House a guided air cylinder: 10 bar, -20 to 80 °C, 4,000 a year. x runs from the rear face, y from mid-width, z from the bottom.

A 32 mm piston runs along z 24.5. 33 mm end caps, outer faces at x 4.5 and 93.5, rest on 34 x 1.5 circlips and take 2.6 kN. 20 mm guide rods run at y ±39, z 22, each in two 23 x 25 mm press-in bushes behind a 26 x 4 mm wiper. Retracted, the rods stand 14.5 mm out of the rear face, so the bores stay open there and a rear mount needs room for them.

G1/8 air at x 12 and 82, top or +y side. M6 from above or M8 from below at x 29/69, y ±21.5. M6 at z 6/43 in the -y side (x 29/69) and rear (y ±35). 9 mm sleeves at z 24.5: side x 29/69, rear y ±22.5. 12 mm sleeves under the front M8 pair. Two 8 mm-class T-slots on top.

One extruded block of 6063-T6, 98 x 110 x 49 mm, carries everything. The die forms the undercut switch slots, the base reliefs and the cores of the bores; milling, boring, honing and anodising finish it.

Each cylinder end steps from 34 to 33 to 32 mm over 30 degree ramps, so seals enter without meeting an edge. The circlip groove bears 2,600 N on 82 mm², the clip's gap taken off, or 32 MPa.

The guide bores are opened to 22 mm from the rear, 40 mm deep, and to the bush size from the front. The 3.5 mm of 21.2 mm core left between them is the shoulder that the inner bush stops on.

A 4 mm drilling at z 37 joins each side port to the top port and the cap seat. It passes 1.5 mm above the front bush seat. The bore's thinnest wall, beside the mounting holes, is 2.1 mm: about 8 MPa at 10 bar.

The model, in build123d:

```python
"""Body."""

import math
from build123d import *

BORE = 32
BUSH_PRESS = 0.02  # off each bush's seat, besides the bush's own oversize: it stays tight in hot aluminium
EDGE = 0.3  # broken edges and lead-ins
LEAD_ANGLE = 30  # lead-ins that a seal passes
DRILL_POINT = 140
M6 = (6, 1, 5)
M8 = (8, 1.25, 6.8)
G1_8 = (9.728, 0.907, 8.8)  # ISO 228 pipe thread
MOUTH = 0.5  # chamfer at the mouth of a tapped hole
BODY_L, BODY_W, BODY_H = 98, 110, 49
BODY_CORNER, BODY_END_CHAMFER = 1.2, 0.5
AXIS_Z = BODY_H / 2
RELIEFS = [(-47, -32), (-11.5, 11.5), (32, 47)]  # bands between the bottom's bearing strips
RELIEF_DEPTH, RELIEF_RUN = 0.4, 0.6
SLOT_PITCH, SLOT_W, SLOT_DEPTH = 10.4, 6.5, 5.5  # slots for 8 mm class T-slot position switches
SLOT_MOUTH, SLOT_LIP, SLOT_R = 5.3, 0.8, 0.4
GUIDE_PITCH, GUIDE_Z, GUIDE_HOLE = 78, 22, 22
GUIDE_Y = (-GUIDE_PITCH / 2, GUIDE_PITCH / 2)
GUIDE_HOLE_DEPTH, GUIDE_CORE = 40, 21.2  # further in, a land of the extruded core is the bush's shoulder
CAP_MOUTH, CAP_MOUTH_CHAMFER = 34, 0.4  # the caps' O-rings pass it and its circlip groove without touching
CAP_SEAT = 33  # the O-rings seal in it, and the piston seal passes it and its airway without touching
CAP_SUNK = 4.5  # outer face of each cap below the body's end, pressed against its circlip
CAP_FLOAT = 0.3  # a cap goes in this much deeper; the tolerances of groove, ramp and rim take 0.22 of it
SEAT_PAST = 0.5  # each seat runs on past its airway
MOUNT_X = (29, 69)  # rear and front row of mounting holes
MOUNT_PITCH, MOUNT_CBORE, MOUNT_CBORE_DEPTH = 43, 11, 6.5  # for ISO 4762 M6 heads
MOUNT_THREAD = 18  # M8 from below
SLEEVE_12, SLEEVE_12_DEPTH = 12, 2.6  # H7, for 12 mm centring sleeves in the bottom
SLEEVE_9, SLEEVE_9_DEPTH = 9, 2.1  # H7, for 9 mm centring sleeves
SLEEVE_CHAMFER, SLEEVE_SPOT = 0.2, 1
M6_ROWS = 37
M6_THREAD, M6_DRILLED = 12, 15
REAR_M6_PITCH, REAR_SLEEVE_PITCH = 70, 45
PORT_X = (12, 82)  # extend, retract
PORT_Y = 25  # top ports
PORT_Z = 37  # side ports
PORT_THREAD, TOP_PORT_DRILLED, SIDE_PORT_DRILLED = 7.5, 11, 9
AIRWAY_D, AIRWAY_END_Y = 4, 5  # cross drilling from side port to cap seat
REAR_SEAT, FRONT_SEAT = (depth + AIRWAY_D / 2 + SEAT_PAST for depth in (PORT_X[0], BODY_L - PORT_X[1]))
M6_Z = (AXIS_Z - M6_ROWS / 2, AXIS_Z + M6_ROWS / 2)
MOUNT_Y = (-MOUNT_PITCH / 2, MOUNT_PITCH / 2)
TOP_HOLES = [(x, y, BODY_H) for x in MOUNT_X for y in MOUNT_Y]
BOTTOM_HOLES = [(x, y, 0) for x in MOUNT_X for y in MOUNT_Y]
BOTTOM_PLAIN, BOTTOM_SLEEVES = BOTTOM_HOLES[:2], BOTTOM_HOLES[2:]
SIDE_HOLES = [(x, -BODY_W / 2, z) for x in MOUNT_X for z in M6_Z]
SIDE_SLEEVES = [(x, -BODY_W / 2, AXIS_Z) for x in MOUNT_X]
REAR_HOLES = [(0, side * REAR_M6_PITCH / 2, z) for side in (-1, 1) for z in M6_Z]
REAR_SLEEVES = [(0, side * REAR_SLEEVE_PITCH / 2, AXIS_Z) for side in (-1, 1)]
TOP_PORTS = [(x, PORT_Y, BODY_H) for x in PORT_X]
SIDE_PORTS = [(x, BODY_W / 2, PORT_Z) for x in PORT_X]
GUIDE_MOUTHS = [(BODY_L, y, GUIDE_Z) for y in GUIDE_Y]
CLIP_T, CLIP_GROOVE = 1.5, 35.7
CLIP_SLOT = 1.67  # the middle of 1.6 H13
CLIP_DEPTH = CAP_SUNK - CLIP_T  # of the groove's loaded flank
GUIDE_D = 20
GUIDE_BUSH = (GUIDE_D, 23, 25)  # ISO 3547 bore, outside, length
GUIDE_BUSHES = 2  # to a rod, end to end: the inner one stops on its shoulder, the outer one on the inner
GUIDE_SEAT = GUIDE_BUSH[1] - BUSH_PRESS
WIPER_OD = 26
WIPER_L = 4
BUSH_SUNK = 0.5  # below the wiper's seat
BUSH_SEAT_DEPTH = WIPER_L + BUSH_SUNK + GUIDE_BUSHES * GUIDE_BUSH[2]
CAP_RIM, CAP_RIM_L = 33.8, 0.8  # bears on the circlip; the cone behind it stops the cap on the body's ramp
DOWN = (Align.CENTER, Align.CENTER, Align.MAX)


def point_of(d):
    """Length of a drill's point."""
    return d / 2 / math.tan(math.radians(DRILL_POINT / 2))


def ramp_between(large, small):
    """Length of a seal's lead-in between two diameters."""
    return (large - small) / 2 / math.tan(math.radians(LEAD_ANGLE))


def section(*points):
    """Half section of a round shape about z, from (diameter, z) points."""
    with BuildSketch(Plane.XZ) as half:
        with BuildLine():
            Polyline(*[(d / 2, z) for d, z in points], close=True)
        make_face()
    return half.sketch


def cutter(*points):
    """A round hole into -z, from (diameter, depth) points."""
    outline = [(0, 0), *[(d, -depth) for d, depth in points]]
    last_d, floor = outline[-1]
    if last_d:
        outline.append((0, floor))
    with BuildPart() as hole:
        revolve(section(*outline), Axis.Z)
    return hole.part


def tapped(thread, depth, drilled):
    d, _, core = thread
    return cutter((d + 2 * MOUTH, 0), (d, MOUTH), (d, depth), (core, depth), (core, drilled), (0, drilled + point_of(core)))


def recess(d, depth, chamfer=EDGE):
    return cutter((d + 2 * chamfer, 0), (d, chamfer), (d, depth))


def on_face(normal, points):
    return [Plane(origin=point, z_dir=normal) for point in points]


def body_section():
    """The extruded outline in y and z, with its switch slots and relief bands."""
    slope = (SLOT_W - SLOT_MOUTH) / 2
    with BuildSketch() as outline:
        Rectangle(BODY_W, BODY_H, align=(Align.CENTER, Align.MIN))
        chamfer(outline.vertices(), BODY_CORNER)
        for y0, y1 in RELIEFS:
            Polygon((y0, 0), (y1, 0), (y1 - RELIEF_RUN, RELIEF_DEPTH), (y0 + RELIEF_RUN, RELIEF_DEPTH), align=None, mode=Mode.SUBTRACT)
        flank = [(SLOT_W / 2, -SLOT_DEPTH), (SLOT_W / 2, -SLOT_LIP - slope), (SLOT_MOUTH / 2, -SLOT_LIP), (SLOT_MOUTH / 2, 0)]
        with Locations((-SLOT_PITCH / 2, BODY_H), (SLOT_PITCH / 2, BODY_H)):
            Polygon(*flank, *[(-y, z) for y, z in reversed(flank)], align=None, mode=Mode.SUBTRACT)
        fillet(outline.vertices().filter_by(lambda v: abs(v.X) < SLOT_PITCH and v.Y > AXIS_Z), SLOT_R)
    return outline.sketch


def mouth_depth():
    """Where the ramp from a cap's mouth to its seat begins."""
    return CAP_SUNK + CAP_FLOAT + CAP_RIM_L - ramp_between(CAP_MOUTH, CAP_RIM)


def cap_seat(depth):
    """Mouth with the circlip groove, ramp for the O-ring, seat, and ramp for the piston seal."""
    return cutter((CAP_MOUTH + 2 * CAP_MOUTH_CHAMFER, 0), (CAP_MOUTH, CAP_MOUTH_CHAMFER), (CAP_MOUTH, CLIP_DEPTH), (CLIP_GROOVE, CLIP_DEPTH),
                  (CLIP_GROOVE, CLIP_DEPTH + CLIP_SLOT), (CAP_MOUTH, CLIP_DEPTH + CLIP_SLOT), (CAP_MOUTH, mouth_depth()),
                  (CAP_SEAT, mouth_depth() + ramp_between(CAP_MOUTH, CAP_SEAT)), (CAP_SEAT, depth), (BORE, depth + ramp_between(CAP_SEAT, BORE)))


sleeve_seat = cutter((SLEEVE_9 + 2 * SLEEVE_CHAMFER, 0), (SLEEVE_9, SLEEVE_CHAMFER), (SLEEVE_9, SLEEVE_9_DEPTH),
                     (2 * SLEEVE_SPOT, SLEEVE_9_DEPTH), (0, SLEEVE_9_DEPTH + SLEEVE_SPOT))
bush_seat = cutter((WIPER_OD + 2 * EDGE, 0), (WIPER_OD, EDGE), (WIPER_OD, WIPER_L), (GUIDE_SEAT + 2 * MOUTH, WIPER_L),
                   (GUIDE_SEAT, WIPER_L + MOUTH), (GUIDE_SEAT, BUSH_SEAT_DEPTH))
with BuildPart() as body:
    with BuildSketch(Plane.YZ) as envelope:
        Rectangle(BODY_W, BODY_H, align=(Align.CENTER, Align.MIN))
        chamfer(envelope.vertices(), BODY_CORNER)
    extrude(amount=BODY_L)
    chamfer(body.faces().filter_by(Axis.X).edges(), BODY_END_CHAMFER)
    extrude(Plane.YZ * body_section(), amount=BODY_L, mode=Mode.INTERSECT)

    # Cylinder and guide bores
    with BuildSketch(Plane.YZ):
        with Locations((0, AXIS_Z)):
            Circle(BORE / 2)
        with Locations(*[(y, GUIDE_Z) for y in GUIDE_Y]):
            Circle(GUIDE_CORE / 2)
    extrude(amount=BODY_L, mode=Mode.SUBTRACT)

    # Rear face
    with Locations(*on_face((-1, 0, 0), [(0, 0, AXIS_Z)])):
        add(cap_seat(REAR_SEAT), mode=Mode.SUBTRACT)
    with Locations(*on_face((-1, 0, 0), [(0, y, GUIDE_Z) for y in GUIDE_Y])):
        add(recess(GUIDE_HOLE, GUIDE_HOLE_DEPTH), mode=Mode.SUBTRACT)
    with Locations(*on_face((-1, 0, 0), REAR_HOLES)):
        add(tapped(M6, M6_THREAD, M6_DRILLED), mode=Mode.SUBTRACT)
    with Locations(*on_face((-1, 0, 0), REAR_SLEEVES)):
        add(sleeve_seat, mode=Mode.SUBTRACT)

    # Front face
    with Locations(*on_face((1, 0, 0), [(BODY_L, 0, AXIS_Z)])):
        add(cap_seat(FRONT_SEAT), mode=Mode.SUBTRACT)
    with Locations(*on_face((1, 0, 0), GUIDE_MOUTHS)):
        add(bush_seat, mode=Mode.SUBTRACT)

    # Through holes: M6 screws from the top, or M8 from below
    with Locations(*TOP_HOLES):
        Hole(M8[2] / 2)
        add(recess(MOUNT_CBORE, MOUNT_CBORE_DEPTH), mode=Mode.SUBTRACT)
    with Locations(*on_face((0, 0, -1), BOTTOM_PLAIN)):
        add(recess(M8[0], MOUNT_THREAD, MOUTH), mode=Mode.SUBTRACT)
    with Locations(*on_face((0, 0, -1), BOTTOM_SLEEVES)):
        add(cutter((SLEEVE_12 + 2 * SLEEVE_CHAMFER, 0), (SLEEVE_12, SLEEVE_CHAMFER), (SLEEVE_12, SLEEVE_12_DEPTH),
                   (M8[0] + 2 * MOUTH, SLEEVE_12_DEPTH), (M8[0], SLEEVE_12_DEPTH + MOUTH), (M8[0], MOUNT_THREAD)), mode=Mode.SUBTRACT)

    # Side mounting face
    with Locations(*on_face((0, -1, 0), SIDE_HOLES)):
        add(tapped(M6, M6_THREAD, M6_DRILLED), mode=Mode.SUBTRACT)
    with Locations(*on_face((0, -1, 0), SIDE_SLEEVES)):
        add(sleeve_seat, mode=Mode.SUBTRACT)

    # G1/8 ports; each airway crosses the foot of a top port
    with Locations(*TOP_PORTS):
        add(tapped(G1_8, PORT_THREAD, TOP_PORT_DRILLED), mode=Mode.SUBTRACT)
    with Locations(*on_face((0, 1, 0), SIDE_PORTS)):
        add(tapped(G1_8, PORT_THREAD, SIDE_PORT_DRILLED), mode=Mode.SUBTRACT)
        Cylinder(AIRWAY_D / 2, BODY_W / 2 - AIRWAY_END_Y, align=DOWN, mode=Mode.SUBTRACT)

result = body.part
```
